At the free end of a robot's elbow ball screw, one small part stops the nut's end buffer and carries a guide bearing. Datum: the screw's end face, lengths outward.
- Screw: 40 mm diameter. Its end has a recess of 30 mm diameter, 4 mm deep, and an M16 thread on the axis. The M16 cap screw's head is 24 mm across.
- Buffer: a polyurethane sleeve round the screw, 52 mm outside, ending at the datum. It pushes outward with up to 20 kN.
- Bearing: 30 × 42 × 7 mm, from 9 to 16 mm. A ring on its outside starts at 8 mm and doesn't turn with the screw.
- All this moves inside a tube of 55 mm bore.
- Greasy, closed space; 200 a year.

The part turns with the screw, so everything on it has to be concentric, and I turn it from 42CrMo4 bar. A 29.98 mm pilot, 3 mm long, drops into the screw's recess and bottoms on the end face, not in the hole.

Next comes a collar as wide as the buffer, 52 mm, which leaves 1.5 mm to the tube all round. The buffer pushes it away from the screw's end, so the M16 screw holds it and the collar bends outward from the 33 mm shoulder behind it. With 20 kN acting 6.5 mm outside that shoulder, a 6 mm thickness sees 20,000 × 6.5 / (π × 33 × 6) = 209 MPa, which this steel takes. The collar ends 2 mm short of the standing ring.

The 33 mm shoulder meets only the bearing's inner ring, and the seat beyond it is 30.012 mm, a light press for a thin ring.

The M16 head has to go somewhere, so most of it sits in a 25 mm counterbore that runs through the bearing seat. The wall left there is 2.5 mm, enough for a guide bearing. The part is blackened against rust.

The part in build123d (millimetres):

```python
"""Tip journal. It backs the elbow screw's end buffer and carries the guide ring's bearing; its pilot sits in the screw's end."""

import math
from build123d import *

LEAD_IN = 0.5
SLIP = 0.04
SNUG = 0.012
CLEAR = {3: 3.4, 4: 4.5, 5: 5.5, 6: 6.6, 8: 9, 10: 11, 12: 13.5, 16: 17.5, 20: 22}
HEAD = {3: 5.5, 4: 7, 5: 8.5, 6: 10, 8: 13, 10: 16, 12: 18, 16: 24, 20: 30}  # ISO 4762
PILOT = 3
ELBOW_STOP = (52, 6)
TIP_BEARING_AT = 9
BEARINGS = {"61801": (12, 21, 5), "61804": (20, 32, 7), "61806": (30, 42, 7), "61810": (50, 65, 7), "61811": (55, 72, 9), "61907": (35, 55, 10), "6207": (35, 72, 17),
            "BS2-2209": (45, 85, 28), "3904": (20, 37, 13), "3911": (55, 80, 19)}
TOP = Plane.XY


def outline(corners, inset=0):
    """A polygon through corners (u, v) or (u, v, radius)."""
    with BuildSketch() as sketch:
        points = [c[:2] for c in corners]
        clockwise = sum(a[0] * b[1] - a[1] * b[0] for a, b in zip(points, points[1:] + points[:1])) < 0
        Polygon(*(points[::-1] if clockwise else points), align=None)
        for u, v, radius in (c for c in corners if len(c) > 2 and c[2]):
            fillet(sketch.vertices().sort_by_distance((u, v, 0))[0], radius)
        if inset:
            offset(amount=-inset)
    return sketch.sketch


def revolved(points, plane=TOP, at=(0, 0), mode=Mode.ADD):
    """Revolves corners (radius, level) or (radius, level, fillet) about a plane's normal."""
    section = outline(points).moved(Plane.XZ.location)
    with BuildPart() as body:
        revolve(section.faces(), Axis.Z)
    add(body.part.moved(plane.location * Pos(*at)), mode=mode)


def broken(points):
    """Chamfers the square outer corners of an anticlockwise section."""
    points = [p for k, p in enumerate(points) if math.dist(p, points[k - 1]) > 1e-6]
    result = []
    for a, b, c in zip(points[-1:] + points, points, points[1:] + points[:1]):
        into, out = Vector(b) - Vector(a), Vector(c) - Vector(b)
        if b[0] > 0 and min(into.length, out.length) > 2.2 * LEAD_IN and into.normalized().cross(out.normalized()).Z > 0.999:
            result += [tuple(Vector(b) + way.normalized() * LEAD_IN)[:2] for way in (-into, out)]
        else:
            result.append(b)
    return result


def steps(start, *rounds):
    """Section corners of diameters (d, end level) that follow each other from a start level."""
    levels = [start, *(end for _, end in rounds)]
    return [(d / 2, z) for (d, _), a, b in zip(rounds, levels, levels[1:]) for z in (a, b)]


def turned(start, outside, inside=None):
    """A turned body along z: outer and inner diameters (d, end level), rising from start."""
    revolved(broken(steps(start, *outside) + steps(start, *(inside or [(0, outside[-1][1])]))[::-1]))


bore, _, width = BEARINGS["61806"]
top = TIP_BEARING_AT + width + 1
with BuildPart() as journal:
    turned(-PILOT, [(bore - SLIP / 2, 0), ELBOW_STOP, (bore + 3, TIP_BEARING_AT), (bore + SNUG, top)], [(CLEAR[16], ELBOW_STOP[1]), (HEAD[16] + 1, top)])

result = journal.part
```
